A rover's wheel runs on a ball bearing so that its gearmotor's shaft is spared. Design the piece that holds this bearing. Distances run outward from a 2 mm side plate's outer face, on the shaft's axis.

- The motor's 12 mm boss stands out 4 mm.
- Its six M3 threads lie behind the plate on a 31 mm circle centred 7 mm above the shaft, the first level with that centre. They take 3 mm of screw. The lower two already hold screws whose heads are 5.7 mm wide and 1.7 mm high.
- The bearing, 24 mm outside and 5 mm wide, starts at 29 mm and must stay put both ways.
- With the wheel off, a hex key must reach the hub's set screws, at 10 and 16 mm, from the side.
- The wheel's barrel, 68 mm inside, starts at 14 mm; its boss, 24 mm in diameter, starts at 39.5 mm.
- Bearing load: 309 N upward.
- Dust and splashes. 80 a year.

Coaxiality matters most, since an offset bearing would bend the motor's shaft each turn. The base therefore has a 12.03 mm bore that centres on the boss, in line with the 24 mm bearing seat. I mill it from a 6061 aluminium block and anodise it.

A tube 27.5 mm outside and 22 mm inside reaches 37 mm out, 2.5 mm short of the wheel's boss. At its root the bending is 309 x 26.5 = 8.2 N m, about 7 MPa before the window is counted. The bearing rests on a step at 29 mm, and a groove on its outboard side takes a retaining ring.

The 43 x 5 mm flange is centred on the screw circle, 7 mm above the tube. Four screws pass through it into the motor. Two pockets, 2 mm deep, clear the heads already there and set the angle. A 14 mm window centred at 13 mm opens one side to both set screws.

CAD program (FreeCAD, mm):

```python
"""Bearing carrier. Centred on the gearbox's boss, it reaches into the wheel and holds the bearing near the tyre's middle"""

import math
import FreeCAD as App
import Part
from FreeCAD import Vector

M3_CLEAR = 3.4
PLATE_T = 2
BEAM_L = 180
INNER_Y = BEAM_L / 2
OUTER_Y = INNER_Y + PLATE_T
MOTOR_OFFSET = 7
MOTOR_PCD = 31
BOSS_D = 12
MOTOR_HOLES = [(MOTOR_PCD / 2 * math.cos(a), MOTOR_OFFSET + MOTOR_PCD / 2 * math.sin(a)) for a in (k * math.pi / 3 for k in range(6))]
CARRIER_SCREWS, MOTOR_SCREWS = MOTOR_HOLES[:4], MOTOR_HOLES[4:]
BEARING_Y = 121
BEARING_D = 24
BEARING_W = 5
GROOVE_W = 1.1
GROOVE_DEPTH = 0.4
CARRIER_L, CARRIER_D, CARRIER_BORE, CARRIER_FLANGE, CARRIER_EDGE = 37, 27.5, 22, (43, 5), 0.4
PILOT_D, HEAD_POCKET, KEY_WINDOW_D = BOSS_D + 0.03, (6.5, 2), 14
SEAT_Z = BEARING_Y - OUTER_Y
HUB_Y = 98
SET_SCREW_Z = (4, 10)
KEY_WINDOW_Z = HUB_Y + sum(SET_SCREW_Z) / 2 - OUTER_Y

flange_d, flange_t = CARRIER_FLANGE
flange = Part.makeCylinder(flange_d / 2, flange_t, Vector(0, MOTOR_OFFSET, 0))
body = Part.makeCylinder(CARRIER_D / 2, CARRIER_L)
carrier = flange.fuse(body).removeSplitter()

# pilot, bore, bearing seat and groove in one revolved profile
groove_z = SEAT_Z + BEARING_W
bore_profile = [
    (0, 0),
    (PILOT_D / 2 + CARRIER_EDGE, 0),
    (PILOT_D / 2, CARRIER_EDGE),
    (PILOT_D / 2, flange_t),
    (CARRIER_BORE / 2, flange_t),
    (CARRIER_BORE / 2, SEAT_Z),
    (BEARING_D / 2, SEAT_Z),  # H7
    (BEARING_D / 2, groove_z),
    (BEARING_D / 2 + GROOVE_DEPTH, groove_z),
    (BEARING_D / 2 + GROOVE_DEPTH, groove_z + GROOVE_W),
    (BEARING_D / 2, groove_z + GROOVE_W),
    (BEARING_D / 2, CARRIER_L - CARRIER_EDGE),
    (BEARING_D / 2 + CARRIER_EDGE, CARRIER_L),
    (0, CARRIER_L),
    (0, 0),
]
bore_wire = Part.makePolygon([Vector(r, 0, z) for r, z in bore_profile])
bore = Part.Face(bore_wire).revolve(Vector(0, 0, 0), Vector(0, 0, 1), 360)
carrier = carrier.cut(bore)

for x, y in CARRIER_SCREWS:
    carrier = carrier.cut(Part.makeCylinder(M3_CLEAR / 2, flange_t, Vector(x, y, 0)))
for x, y in MOTOR_SCREWS:  # the heads of the two short screws clock the carrier
    carrier = carrier.cut(Part.makeCylinder(HEAD_POCKET[0] / 2, HEAD_POCKET[1], Vector(x, y, 0)))

# window to the set screws
window = Part.makeCylinder(KEY_WINDOW_D / 2, CARRIER_D, Vector(0, 0, KEY_WINDOW_Z), Vector(1, 0, 0))
carrier = carrier.cut(window)

result = carrier.removeSplitter()
Part.show(result)
```
